Two status lamps shine through the front panel of a notebook computer, and a small window has to cover them and spread their light. It is let into a flat-floored recess of 26 x 7 mm with 1.5 mm corners, 1.0 mm deep at the left end and 0.6 at the right because the panel is bowed; behind it is an opening of 22 x 3.5 mm with the same middle. Fingers and bags rub against it, and 100,000 are needed a year.

Light has to pass and bags knock the face as well as rub it, so I choose polycarbonate for its toughness, frosted so that the lamps show as a soft glow. It scratches more easily than acrylic, but on a frosted window fine scratches show less. It is moulded flat, with the gate at the left end, where the recess's edge hides the mark.

At 25 x 6 mm with 1 mm corners it drops into the recess with 0.5 mm all round. It overlaps the opening by 1.5 mm at the ends and 1.25 mm above and below, enough of a border for glue. The 1 mm thickness is flush at the left end and stands 0.4 mm proud at the right, which I accept to keep both faces flat. The window is closed over its full 25 x 6 mm: nothing behind it needs a hole, and even a 2.4 mm one inside the opening would let light out unspread and dust and spills in.

The model, in FreeCAD:

```python
"""Status lens."""

import FreeCAD as App
import Part
from FreeCAD import Vector

LENS_W = 25
LENS_H = 6

lens = Part.makeBox(LENS_W, LENS_H, 1, Vector(-LENS_W / 2, -LENS_H / 2, 0))
upright = [
    e
    for e in lens.Edges
    if abs(e.Vertexes[0].Z - e.Vertexes[1].Z) > 0.5
]
lens = lens.makeFillet(1, upright)

result = lens
Part.show(result)
```
